- Backbone in the tilting housing of a motor-driven arm exerciser; 300 a year, dry.
- Datum: x from the tilt pin toward the patient, z from the housing's underside. Floor on z=2.
- Underneath: tilt block, M6 at x=-15/65, y=±28, 4 mm pins at x=25, y=±28; trays, M3 at x=-17/180/315, y=±45; hatch, M3 at x=110/280, y=±34, for greasing the screw.
- Screw axis through x=143, z=48.4, falling 5° toward the patient. Two blocks, 109.8 wide, take M5 screws 8 either side of it, at s=-76.5/188 along it, and rest on 4 mm pins 22/19 below it.
- 14 mm posts stick out both sides, s=-39.5 to 156.
- Sensor on the +y wall, M3 at s=-31.25/172.75, 19 above the screw axis; end switches on the other, M2 at s=-55.25/-45.75/162.25/171.75, 20.9 above it.
- Hinge brackets outside, y=±58: M6 at x/z=114/83.5, 192/77.5, 4 mm pins at 127/82, 179/79.
- Cover rests at x/z=0/108, 184/89, 332/64.
- Loads: 85 N m at the tilt block, 1,000 N along the screw.

Everything that must stay in line hangs on two parallel walls, so one laser-cut channel in 3 mm mild steel carries it all. Laser and two bends shape it; the pin holes are drilled in a jig. Inside it is 110 mm wide, which leaves 0.2 mm for the blocks.

Each wall has a slot 16 mm wide and 247.5 mm long, tilted 5° with the screw, so the 14 mm posts run with 1 mm to spare on each side. Holes for 4 mm pins set the blocks and brackets before their screws are tightened. The switches' holes are 4.5 mm for M2 screws, so that each can be adjusted.

The walls' upper edges are cut to the cover's underside and touch it only at the three seats. A 210 x 54 mm window in the floor opens the way to the screw.

Just ahead of the tilt block, even without the floor, the two walls see only about 12 N/mm² from 85 N m.

The model, in build123d:

```python
"""Chassis."""

from math import cos, radians, sin, tan
from build123d import *

def sind(angle):
    return sin(radians(angle))


def cosd(angle):
    return cos(radians(angle))


def tand(angle):
    return tan(radians(angle))


SIDES = (-1, 1)  # near, far
CLEAR = {2: 2.4, 3: 3.4, 4: 4.5, 5: 5.5, 6: 6.6, 8: 9}  # ISO 273 clearance holes
LOCATOR_D = 4
LOCATOR_HOLE = 4.1
FLANGE_FRONT = -28
FLANGE_HOLES = (80, 56)
FLANGE_HOLES_X = 25
COVER_WALL = 3
LEDGE_Z = 111
DECK_X = 68
DECK_FALL = 9.5
TRAY_T = 2
CHASSIS_HALF, CHASSIS_T, CHASSIS_TOP = 58, 3, LEDGE_Z - COVER_WALL
LEDGE_SEAT = [(x, CHASSIS_TOP) for x in (-8, 5)]
DECK_SEAT, TAIL_SEAT = ([(x, LEDGE_Z - (x - DECK_X) * tand(DECK_FALL) - COVER_WALL / cosd(DECK_FALL)) for x in ends] for ends in ((169, 198), (330, 334)))
CHASSIS_SIDE = [(FLANGE_FRONT, 30), *LEDGE_SEAT, (15, DECK_SEAT[0][1]), *DECK_SEAT, (325, 61), *TAIL_SEAT, (337, 48)]
CHASSIS_STEPS = [CHASSIS_HALF - 2 * CHASSIS_T, (90, CHASSIS_T), CHASSIS_TOP - TRAY_T - 2 * CHASSIS_T]
CHASSIS_SCREWS = [(x, s * 45) for x in (-17, 180, 315) for s in SIDES]
CHASSIS_WINDOW = (195, 210, 54)  # middle, length, width
WALL_WINDOW = [(-14, 20), (50, 20), (50, 76), (24, 76)]
HATCH_HOLES = (170, 68)
INSIDE = CHASSIS_HALF - CHASSIS_T
HINGE_X = 152
HINGE_Z = 152
HINGE_H = 104
SLOT_FALL = 5
TRAVEL_FROM, TRAVEL_TO = -39.5, 156
BUFFER_T = 4
CARRIAGE_L = 44
WING_H = 22
PEG_AT = (12.5, 49)
FRONT_FACE, REAR_FACE = TRAVEL_FROM - CARRIAGE_L / 2 - BUFFER_T, TRAVEL_TO + CARRIAGE_L / 2 + BUFFER_T
BLOCK_SCREW_Z = 8
FRONT_T = 22
FRONT_H = 40
REAR_T = 12
REAR_H = 34
PIN_ROOT_D = 14
SENSOR_Z = 19
SENSOR_SCREWS = 204
SENSOR_X = (TRAVEL_FROM + TRAVEL_TO) / 2 + PEG_AT[0]
SWITCH_HOLES = 9.5
SWITCH_SETTING = 4.5
SWITCH_NOSE = 11
SWITCH_PRESSED = 9.9
SWITCH_Z = WING_H / 2 + SWITCH_PRESSED
SWITCH_X = [end + s * (CARRIAGE_L / 2 - SWITCH_NOSE) for end, s in zip((TRAVEL_FROM, TRAVEL_TO), SIDES)]
TIES = [(114, 83.5), (192, 77.5)]
BRACKET_LOCATORS = [(127, 82), (179, 79)]
SLIDE = Pos(HINGE_X, 0, HINGE_Z) * Rot(0, SLOT_FALL, 0) * Pos(0, 0, -HINGE_H)


def grid(size, at=(0, 0)):
    return [(at[0] + i * size[0] / 2, at[1] + j * size[1] / 2) for i in SIDES for j in SIDES]


FLANGE_SCREWS = grid(FLANGE_HOLES, (FLANGE_HOLES_X, 0))
FLANGE_LOCATORS = [(FLANGE_HOLES_X, s * FLANGE_HOLES[1] / 2) for s in SIDES]
HATCH_SCREWS = grid(HATCH_HOLES, (CHASSIS_WINDOW[0], 0))
BLOCK_SCREWS = [(x, s * BLOCK_SCREW_Z) for x in (FRONT_FACE - FRONT_T / 2, REAR_FACE + REAR_T / 2) for s in SIDES]
BLOCK_RESTS = [(FRONT_FACE - FRONT_T / 2, -(FRONT_H + LOCATOR_D) / 2), (REAR_FACE + REAR_T / 2, -(REAR_H + LOCATOR_D) / 2)]
SWITCH_SCREWS = [(x + s * SWITCH_HOLES / 2, SWITCH_Z) for x in SWITCH_X for s in SIDES]
SENSOR_FIXINGS = [(SENSOR_X + s * SENSOR_SCREWS / 2, SENSOR_Z) for s in SIDES]


def corner(sketch, x, y):
    return sketch.vertices().sort_by_distance((x, y, 0))[0]


def walk(t, steps):
    """Stations (across, up, heading) on the underside of a strip, from its middle out. A step is a flat's length, or a bend's (angle, inner radius)."""
    x = y = heading = 0
    stations = [(x, y, heading)]
    for step in steps:
        if isinstance(step, tuple):
            angle, r = step[0], step[1] + t if step[0] > 0 else -step[1]
            x, y = x + r * (sind(heading + angle) - sind(heading)), y - r * (cosd(heading + angle) - cosd(heading))
            heading += angle
        else:
            x, y = x + step * cosd(heading), y + step * sind(heading)
        stations.append((x, y, heading))
    return stations


def both_ways(steps):
    """The steps of a whole strip, from one edge to the other."""
    middle = (2 * steps[0][0], steps[0][1]) if isinstance(steps[0], tuple) else 2 * steps[0]
    return [*steps[:0:-1], middle, *steps[1:]]


def strip_outline(t, steps):
    """The section of a strip that starts at the origin, along X."""
    with BuildSketch() as section:
        with BuildLine():
            for rise in (0, t):
                face = lambda s: (s[0] - rise * sind(s[2]), s[1] + rise * cosd(s[2]))
                for k, step in enumerate(steps):
                    start, end = walk(t, steps[: k + 1])[-2:]
                    if isinstance(step, tuple):
                        ThreePointArc(face(start), face(walk(t, [*steps[:k], (step[0] / 2, step[1])])[-1]), face(end))
                    else:
                        Line(face(start), face(end))
            Line((0, 0), (0, t))
            Line(end[:2], face(end))
        make_face()
    return section.sketch


def strip_section(t, steps, x=0):
    """The section, across X at x, of a strip that is bent alike on both sides of its middle."""
    across, up, heading = walk(t, steps)[-1]
    return Plane.YZ.offset(x) * Pos(-across, up) * Rot(0, 0, -heading) * strip_outline(t, both_ways(steps))


def chassis_wall(side):
    """One wall of the chassis in the housing's x and z, with the slot for the 14 mm posts and the holes for screws and pins."""
    holes = [(*p, CLEAR[5]) for p in BLOCK_SCREWS] + [(*p, LOCATOR_D) for p in BLOCK_RESTS] + ([(*p, CLEAR[3]) for p in SENSOR_FIXINGS] if side > 0 else [(*p, SWITCH_SETTING) for p in SWITCH_SCREWS])
    with BuildSketch() as wall:
        Polygon((CHASSIS_SIDE[0][0], 0), (CHASSIS_SIDE[-1][0], 0), *CHASSIS_SIDE[::-1], align=None)
        Polygon(*WALL_WINDOW, align=None, mode=Mode.SUBTRACT)
        fillet([corner(wall, *p) for p in WALL_WINDOW], 6)
        with Locations(*TIES):
            Circle(CLEAR[6] / 2, mode=Mode.SUBTRACT)
        with Locations(*BRACKET_LOCATORS):
            Circle(LOCATOR_D / 2, mode=Mode.SUBTRACT)
        with Locations(Pos(SLIDE.position.X, SLIDE.position.Z) * Rot(0, 0, -SLOT_FALL)):
            with Locations(((TRAVEL_FROM + TRAVEL_TO) / 2, 0)):
                SlotOverall(REAR_FACE - FRONT_FACE, PIN_ROOT_D + 2, mode=Mode.SUBTRACT)
            for x, z, d in holes:
                with Locations((x, z)):
                    Circle(d / 2, mode=Mode.SUBTRACT)
    return wall.sketch


with BuildPart() as chassis:
    extrude(Pos(0, 0, TRAY_T) * strip_section(CHASSIS_T, [*CHASSIS_STEPS[:2], 1], FLANGE_FRONT), CHASSIS_SIDE[-1][0] - FLANGE_FRONT, dir=(1, 0, 0))
    for s in SIDES:
        wall = split(Plane.XZ.offset(-s * INSIDE) * chassis_wall(s), Plane.XY.offset(TRAY_T + 2 * CHASSIS_T), mode=Mode.PRIVATE)
        extrude(wall, CHASSIS_T, dir=(0, s, 0))
    with BuildSketch():
        with Locations((CHASSIS_WINDOW[0], 0)):
            RectangleRounded(*CHASSIS_WINDOW[1:], 10)
        with Locations(*FLANGE_SCREWS):
            Circle(CLEAR[6] / 2)
        with Locations(*FLANGE_LOCATORS):
            Circle(LOCATOR_HOLE / 2)
        with Locations(*CHASSIS_SCREWS, *HATCH_SCREWS):
            Circle(3 / 2)
    extrude(amount=TRAY_T + CHASSIS_T, mode=Mode.SUBTRACT)

result = chassis.part
```
